This plate carries the right front suspension arms of a small rover and joins the front axle to the tub; ten a year. Positions run from the differential's centre: outward, toward the tub, up. The differential's 22 mm square boss fills 12.5 to 19 out. The lower arm's 3 mm pin lies at 20 out, 18 down; its 8.8 mm eyes span 13 to 23.7 fore and aft. The upper pin lies at 27 out, 21 up, between eyes 52 apart. Screws meet the damper tower (15.8 out, 4 toward the tub, 32 and 44 up), the skid plate (13 out, −28.5 and 28, 22.5 down), the bumper mount (−40, 26.5 up; −38, 8 up) and the tub floor (14 out, 35.3, 21.7 up), which rises 7° tubward. A hard bump presses the lower pin down with 210 N, in dust and damp.

Seven interfaces in three directions would need many set-ups to mill. At ten a year a mould cannot pay, so I print the plate in PA12 powder, which needs no supports.

The main web is 6.5 mm thick and has a 22.2 mm square window for the differential's boss. Blocks at both ends hold the lower pin over 16.2 mm in all: 210 / (3 × 16.2) = 4.3 MPa. Between them, 10 mm reliefs let the arm's eyes turn.

The lower pin slides through a 3.2 mm bore from the bumper end and threads 6 mm into a 2.3 mm pilot 7 mm long. A boss 51.6 mm long fills the space between the upper arm's eyes, with 0.2 mm of play at each end.

An ear with its top cut at 7° meets the tub floor flat.

The part in build123d (millimetres):

```python
"""Mirrored front bulkhead."""

from math import acos, asin, atan2, cos, hypot, pi, radians, sin, tan
from build123d import *

PILOT = 2.3
CLEAR = 3.2
RUN = 0.2  # side play of printed pieces that move
WHEELBASE, CASTER = 335, 7
TYRE_R = 76
DROOP = 31  # the wheel centres hang this far below the differentials
AXLE_Z = TYRE_R + DROOP * cos(radians(CASTER))
AXLE_Y = {"front": -WHEELBASE / 2 + DROOP * sin(radians(CASTER)), "rear": WHEELBASE / 2 + DROOP * sin(radians(CASTER))}
AXLE = {end: Pos(0, AXLE_Y[end], AXLE_Z) * Rot(-CASTER, 0, 0) * Rot(0, 0, turn) for end, turn in (("front", 0), ("rear", 180))}
LOWER_PIN, UPPER_PIN = Vector(20, 0, -18), Vector(27, 0, 21)
LOWER_HALF = 23.7
LOWER_GAP = 13
UPPER_GAP = 26
HINGE_PIN_L = 64
PIN_THREAD = 6
CASE_R, CASE_HALF, CASE_HUB, BULKHEAD_X = 22.5, 12.5, 22, 19
BULKHEAD_ENDS = (-33, 32)
BELLY = -CASE_R
SKID_SCREWS = ((13, -28.5), (13, 28))
MOUNT_EARS = ((-40, 26.5), (-38, 8))
TOWER_FOOT, TOWER_T, TOWER_SCREWS = 26, 8, ((15.8, 32), (15.8, 44))
TUB_SCREW_X, TUB_SCREW_Y = 14, {"front": -126, "rear": 137}
TUB_RIM = 143
TUB_FLOOR = 124
X, Y, Z = Vector(1, 0, 0), Vector(0, 1, 0), Vector(0, 0, 1)
CUT = Mode.SUBTRACT
UP = (Align.CENTER, Align.CENTER, Align.MIN)


def outline(corners):
    """A face from its corners, each (u, v) or (u, v, radius)."""
    points, runs = [Vector(*c[:2]) for c in corners], []
    for k, (corner, p) in enumerate(zip(corners, points)):
        if len(corner) == 2:
            runs.append([p])
            continue
        a, b, r = (points[k - 1] - p).normalized(), (points[(k + 1) % len(points)] - p).normalized(), corner[2]
        half = acos(a.dot(b)) / 2
        runs.append([p + a * (r / tan(half)), p + (a + b).normalized() * (r / sin(half) - r), p + b * (r / tan(half))])
    return joined(runs)


def band(circles):
    """The face inside a band laid anticlockwise round circles (u, v, radius); a negative radius presses it in."""
    ways = [atan2(b[1] - a[1], b[0] - a[0]) + asin((a[2] - b[2]) / hypot(b[0] - a[0], b[1] - a[1])) for a, b in zip(circles, [*circles[1:], circles[0]])]
    runs = []
    for k, (u, v, r) in enumerate(circles):
        turn = (ways[k] - ways[k - 1]) % (2 * pi) - (2 * pi if r < 0 else 0)
        runs.append([Vector(u + r * sin(t), v - r * cos(t)) for t in (ways[k - 1], ways[k - 1] + turn / 2, ways[k])])
    return joined(runs)


def joined(runs):
    """A face from points and three-point arcs, with straight lines between them."""
    edges = []
    for run, following in zip(runs, [*runs[1:], runs[0]]):
        if len(run) == 3:
            edges.append(Edge.make_three_point_arc(*run))
        if (run[-1] - following[0]).length > 1e-6:
            edges.append(Edge.make_line(run[-1], following[0]))
    return Face(Wire(edges))


def oblong(u0, u1, v0, v1, r=0):
    return [(u, v, r) if r else (u, v) for u, v in ((u0, v0), (u1, v0), (u1, v1), (u0, v1))]


def prism(sketch, along, start, end, mode=Mode.ADD, frame=Location()):
    """Extrudes a sketch along X (drawn in y, z), Y (in x, z) or Z (in x, y)."""
    plane = Plane.YZ if along == X else Plane.XZ if along == Y else Plane.XY
    place = frame * Pos(along * start) * plane.location
    face = sketch if isinstance(sketch, Face) else outline(sketch)
    extrude(face.moved(place), end - start, dir=way(frame, along), mode=mode)


def bosses(points, along, d, length, mode=Mode.ADD):
    with Locations(*[place(p, along) for p in points]):
        Cylinder(d / 2, length, align=UP, mode=mode)


def holes(points, along, d, depth):
    bosses(points, along, d, depth, CUT)


def place(at, z=Z, x=None):
    return Location(Plane(at, x_dir=x, z_dir=z))


def spot(frame, point):
    return (frame * Pos(point)).position


def way(frame, direction):
    return spot(frame, direction) - frame.position


def level(end):
    """The product's frame, as seen from an axle."""
    return AXLE[end].inverse()


def bulkhead(end):
    y0, y1 = BULKHEAD_ENDS
    screw_y, inward = TUB_SCREW_Y[end], 1 if end == "front" else -1
    ear = sorted((inward * 10, inward * BULKHEAD_X))
    with BuildPart() as part:
        prism([(y0, BELLY), (y1, BELLY), (y1, 16), (27, 27), (14, 36), (14, 49, 3), (TOWER_T / 2, 49), (TOWER_T / 2, TOWER_FOOT), (-22, TOWER_FOOT, 8), (-44.5, 33, 4), (-42, 4, 4), (y0, -4, 6)], X, CASE_HALF, BULKHEAD_X)
        for a, b in ((y0, -LOWER_HALF - RUN), (LOWER_HALF + RUN, y1)):
            prism([(9, BELLY), (LOWER_PIN.X + 4.5, BELLY, 2), (LOWER_PIN.X + 4.5, LOWER_PIN.Z + 4.5, 4), (9, LOWER_PIN.Z + 4.5)], Y, a, b)
        prism(band([(BULKHEAD_X - 1.9, UPPER_PIN.Z, 4.5), (UPPER_PIN.X, UPPER_PIN.Z, 4.5)]), Y, RUN - UPPER_GAP, UPPER_GAP - RUN)
        prism(oblong(*ear, screw_y - 6, screw_y + 6), Z, TUB_FLOOR - 11, TUB_FLOOR, frame=level(end))
        prism(oblong(-40, 40, screw_y - inward * 7.2, screw_y + inward * 30), Z, TUB_FLOOR, TUB_RIM + 10, CUT, level(end))
        prism([(-29, -9, 1.5), (-16, -9, 1.5), (-16, 2, 1.5), (-26, 10, 1.5), (-33, 3, 1.5)], X, BULKHEAD_X - 2, BULKHEAD_X, CUT)
        prism(oblong(-CASE_HUB / 2 - 0.1, CASE_HUB / 2 + 0.1, -CASE_HUB / 2 - 0.1, CASE_HUB / 2 + 0.1, 4), X, CASE_HALF, BULKHEAD_X, CUT)
        holes([LOWER_PIN + Y * (LOWER_GAP - RUN), LOWER_PIN - Y * (LOWER_HALF + RUN)], Y, 10, LOWER_HALF - LOWER_GAP + 2 * RUN)
        holes([LOWER_PIN + Y * y0], Y, CLEAR, HINGE_PIN_L - PIN_THREAD)
        holes([LOWER_PIN], Y, PILOT, y1)
        holes([UPPER_PIN - Y * UPPER_GAP], Y, CLEAR, 2 * UPPER_GAP)
        holes([(x, y, BELLY) for x, y in SKID_SCREWS], Z, PILOT, 10)
        holes([(x, TOWER_T / 2, z) for x, z in TOWER_SCREWS], Y, PILOT, 9)
        holes([(CASE_HALF, *MOUNT_EARS[0])], X, CLEAR, 7)
        holes([(CASE_HALF, *MOUNT_EARS[1])], X, PILOT, 7)
        holes([spot(level(end), (inward * TUB_SCREW_X, screw_y, TUB_FLOOR))], way(level(end), -Z), PILOT, 12)
    return part.part


piece = bulkhead("front")

result = mirror(piece, Plane.YZ)
```
